- End fitting that ties a balancer's pull rod to a pin on a robot's link arm.
- Datum: pin axis, and the bearing's mid-plane across it.
- Bearing: bought spherical plain bearing, 62 mm outside, outer ring 22 wide.
- Rod: 45 mm, its end face 72 mm from the pin axis, with an M20 thread. Rod and eye are joined by an M20 stud preloaded to 120 kN, which reaches 25 mm into the eye.
- Link arm's face: 19 mm from the mid-plane, on one side.
- Link arm's hub: a cast drum beside the eye, 197 mm in radius, its axis parallel to the pin and 245 mm from it. The angle at the pin between the rod and the line to the hub's axis falls to 83° at the arm's full lean, and to 73° when a crash folds the arm's stop buffer.
- Pull: 14 to 30 kN, always in tension, changing with every arm movement.
- Works in a factory hall.
- Quantity: 300 a year.

The pull always runs in one plane, so a flat eye does: S355 plate, flame-cut to outline, then milled. It is 34 mm thick, which stays 2 mm clear of the link arm.

The bearing's seat is bored from one side, 28 mm deep, down to a shoulder with a 56 mm hole. The ring is pressed against that shoulder and lies centred in the plate. Round the seat the outline has a 44 mm radius. That leaves 13 mm of steel on each side, and 30 kN over roughly 900 mm² is 33 MPa.

Toward the rod the sides run straight from the 44 mm circle, as tangents, to the joint face. There the eye is 48 mm wide, just wider than the rod. The M20 thread is 28 mm deep for the stud's 25. Its drill point ends about 3 mm short of the bearing's seat, so the hole stays blind.

The sides taper from the circle on because of the link arm's hub. An eye that stayed 88 mm wide to 52 mm along from the pin axis would still clear the hub by 2 mm at full lean, but with the buffer folded its corner would lie 5.5 mm inside the hub, which can bend the rod or break the stud. The tangents keep 245 − 197 − 44 = 4 mm from the hub down to 73°, and leave the 13 mm of steel round the seat.

The part in FreeCAD (millimetres):

```python
"""Rod eye."""

import math
import FreeCAD as App
import Part
from FreeCAD import Vector

PITCH = {3: 0.5, 4: 0.7, 5: 0.8, 6: 1, 8: 1.25, 10: 1.5, 12: 1.75, 16: 2, 20: 2.5, 24: 3}  # ISO 261

SEAT_FIT = 0.04
BEARINGS = {"6007": (35, 62, 14), "6013": (65, 100, 18), "6806": (30, 42, 7), "6807": (35, 47, 7), "6809": (45, 58, 7),
            "6812": (60, 78, 10), "6824": (120, 150, 16), "6916": (80, 110, 16), "7004": (20, 42, 12), "GE40": (40, 62, 22)}  # ISO 15 and ISO 12240: bore, outside, width
EYE_REACH = 72
EYE_RADIUS = 44
EYE_WIDTH = 34
EYE_JOINT = 48  # across the joint face


def cut_seat(body, z, d, depth, lead=0.8):
    """A machined round seat with a lead-in, opened out from the hole that is there before."""
    r, down = d / 2, Vector(0, 0, -1)
    body = body.cut(Part.makeCylinder(r, depth, Vector(0, 0, z), down))
    if lead:
        body = body.cut(Part.makeCone(r + lead, r, lead, Vector(0, 0, z), down))
    return body


def cut_tapped(body, x, d, depth):
    """A tapped hole in the joint face, drilled two pitches deeper."""
    inward = Vector(-1, 0, 0)
    r = round(d - PITCH[d], 1) / 2
    drilled = depth + 2 * PITCH[d]
    body = body.cut(Part.makeCylinder(d / 2, depth, Vector(x, 0, 0), inward))
    body = body.cut(Part.makeCylinder(r, drilled, Vector(x, 0, 0), inward))
    return body.cut(Part.makeCone(r, 0, r / math.tan(math.radians(59)), Vector(x - drilled, 0, 0), inward))


def eye_outline(z):
    """A round end and its tangents to the joint face; they clear the link arm's hub even when a crash folds the stop buffer."""
    half = EYE_JOINT / 2
    touch = math.atan2(half, EYE_REACH) + math.acos(EYE_RADIUS / math.hypot(EYE_REACH, half))
    x, y = EYE_RADIUS * math.cos(touch), EYE_RADIUS * math.sin(touch)
    arc = Part.Arc(Vector(x, y, z), Vector(-EYE_RADIUS, 0, z), Vector(x, -y, z)).toShape()
    sides = Part.makePolygon([Vector(x, -y, z), Vector(EYE_REACH, -half, z), Vector(EYE_REACH, half, z), Vector(x, y, z)])
    return Part.Face(Part.Wire([arc] + sides.Edges))


part = eye_outline(-EYE_WIDTH / 2).extrude(Vector(0, 0, EYE_WIDTH))
part = cut_seat(part, EYE_WIDTH / 2, BEARINGS["GE40"][1] - SEAT_FIT, EYE_WIDTH / 2 + 11)
part = cut_seat(part, -11, 56, EYE_WIDTH / 2 - 11, lead=0)
part = cut_tapped(part, EYE_REACH, 20, 28)

result = part.removeSplitter()
Part.show(result)
```
